- First reduction of a gear motor: this wheel takes the motor's torque to a lay shaft at 10:3.
- The motor's pinion has 12 teeth, module 1, 20°, a 15.6° right-hand helix and a shift of +0.35. The centres are 27 mm apart.
- Measured from a Ø18 collar on the lay shaft, the pinion's teeth span 0 to 15 mm and the next bearing starts at 16 mm.
- The seat beyond the collar is Ø15.03, with a 5 × 5 × 12 key from 1 to 13 mm. There is no thread or circlip groove on it.
- The case leaves a Ø47 space round the wheel's axis.
- Load: up to 12.7 N·m at 405 rpm, in both directions, so the thrust reverses.
- The pinion is turned into mesh endways when the motor is fitted.
- Greased, indoors; 600 a year.

Against 12 teeth the ratio gives 40, left-handed, with a shift of −0.35 to keep the 27 mm centres. The tips come to Ø42.8, which leaves 2 mm to the case.

The tooth force is 12.7 / 0.0208 = 610 N, and the helix turns it into 610 × tan 15.6° = 170 N of thrust, either way. Away from the collar, only the fit can hold that. The bore is ground to 15 mm, 0.03 mm under the seat, which gives 206,000 × 0.03 / 30 × (1 − 15² / 38²) = 174 MPa of pressure. Over some 11 mm of seat at a friction of 0.1, that grips with 0.1 × 174 × π × 15 × 11 = 9 kN.

I make the wheel 14 mm wide, so it stops 2 mm short of the bearing. The teeth are hobbed in 16MnCr5 and carburised only 0.2 mm deep, because at module 1 a deep case would leave little tough core. Their ends are chamfered to ease the pinion in.

The part in build123d (millimetres):

```python
"""Helical wheel."""

import math
from build123d import *

KEYWAY_R = 0.5
HELICAL_KEY = BRAKE_KEY = (5, 5, 12, 3, 2.3)
HELICAL_BORE = 15
HELICAL_Y = (131, 145)
HELICAL_MODULE, MOTOR_TEETH, HELICAL_TEETH, HELICAL_SHIFT, HELICAL_CENTRES = 1, 12, 40, 0.35, 27
PRESSURE_ANGLE = 20
BACKLASH = 0.06
TIP_CHAMFER = 0.6
HELIX = math.degrees(math.acos(HELICAL_MODULE * (MOTOR_TEETH + HELICAL_TEETH) / 2 / HELICAL_CENTRES))
HELICAL_WIDTH = HELICAL_Y[1] - HELICAL_Y[0]
HELICAL_WHEEL = (HELICAL_MODULE, HELICAL_TEETH, -HELICAL_SHIFT, 0, HELICAL_WIDTH, -HELIX)
DOWN = (Align.CENTER, Align.CENTER, Align.MAX)
OUTWARD = (Align.MIN, Align.CENTER, Align.CENTER)


def half_section(*corners, zero=0):
    """Outline of a turned piece: (diameter, station), with a third size for a chamfer or, if negative, a radius."""
    with BuildSketch(Plane.XZ) as section:
        Polygon(*[(c[0] / 2, c[1] - zero) for c in corners], align=None)
        for d, z, size in [c for c in corners if len(c) == 3]:
            corner = section.vertices().sort_by_distance((d / 2, z - zero, 0))[0]
            if size > 0:
                chamfer(corner, size)
            else:
                fillet(corner, -size)
    return section.sketch


def lead_in(mouth, d, size):
    with Locations(mouth):
        Cone(d / 2, d / 2 + size, size, align=DOWN, mode=Mode.SUBTRACT)


def hub_keyway(key, bore, angle=0):
    with BuildSketch() as slot:
        RectangleRounded(bore / 2 + key[4], key[0], KEYWAY_R, rotation=angle, align=OUTWARD[:2])
    extrude(slot.sketch, 250, both=True, mode=Mode.SUBTRACT)


def polar(r, angle):
    return r * math.cos(angle), r * math.sin(angle)


def gear_teeth(module, teeth, shift, start, end, helix=0):
    """A hobbed involute gear along z, with a tooth toward +x at half its width; + helix is right-handed."""
    stretch = 1 / math.cos(math.radians(helix))
    r, alpha, nose = module * teeth * stretch / 2, math.atan(math.tan(math.radians(PRESSURE_ANGLE)) * stretch), 0.3 * module
    tip, root = tip_circle(module, teeth, shift, helix) / 2, r - (1.25 - shift) * module

    def hob(v):
        return math.pi * module * stretch / 4 + (v - shift * module) * math.tan(alpha) + BACKLASH / 2

    def generated(u, v, normal):
        across = -v / math.tan(normal)
        return math.hypot(across, r + v), math.pi / teeth - math.atan2(across, r + v) + (across - u) / r

    low = root - r + nose * (1 - math.sin(alpha))
    high = (math.sqrt(tip**2 - (r * math.cos(alpha)) ** 2) - r * math.sin(alpha)) * math.sin(alpha)
    normals = [math.pi / 2 + (alpha - math.pi / 2) * k / 3 for k in range(3)]
    flank = [generated(hob(low) + nose * (math.cos(n) - math.cos(alpha)), root - r + nose * (1 - math.sin(n)), n) for n in normals]
    flank += [generated(hob(v), v, alpha) for v in [low + (high - low) * k / 5 for k in range(6)]]
    with BuildSketch() as outline:
        with BuildLine():
            for k in range(teeth):
                middle, following = 2 * math.pi * k / teeth, 2 * math.pi * (k + 1) / teeth
                rising, falling = [polar(p, middle - a) for p, a in flank], [polar(p, middle + a) for p, a in flank[::-1]]
                Spline(*rising)
                ThreePointArc(rising[-1], polar(tip, middle), falling[0])
                Spline(*falling)
                ThreePointArc(falling[-1], polar(root, (middle + following) / 2), polar(root, following - flank[0][1]))
        make_face()
    twist = math.degrees((end - start) * math.tan(math.radians(helix)) / r)
    return twisted(Pos(0, 0, start) * Rot(0, 0, -twist / 2) * outline.face(), end - start, twist)


def tip_circle(module, teeth, shift, helix=0):
    return module * (teeth / math.cos(math.radians(helix)) + 2 + 2 * shift)


def chamfer_tips(gear, sides=(-1, 1)):
    """Eases the ends of the teeth, which slide into mesh."""
    module, teeth, shift, start, end, *helix = gear
    inner = tip_circle(module, teeth, shift, *helix) - 4 * TIP_CHAMFER
    for side in sides:
        air = (start if side < 0 else end) + side * TIP_CHAMFER
        revolve(half_section((inner, air), (inner + 6 * TIP_CHAMFER, air), (inner + 6 * TIP_CHAMFER, air - 3 * side * TIP_CHAMFER)), Axis.Z, mode=Mode.SUBTRACT)


def twisted(face, height, angle):
    if not angle:
        return Solid.extrude(face, (0, 0, height))
    return Solid.extrude_linear_with_rotation(face, (0, 0, 0), (0, 0, height), angle)


rim = gear_teeth

with BuildPart() as wheel:
    add(rim(*HELICAL_WHEEL))
    chamfer_tips(HELICAL_WHEEL)
    Hole(HELICAL_BORE / 2)
    lead_in(Rot(180, 0, 0), HELICAL_BORE, 0.5)
    hub_keyway(HELICAL_KEY, HELICAL_BORE)

result = wheel.part
```
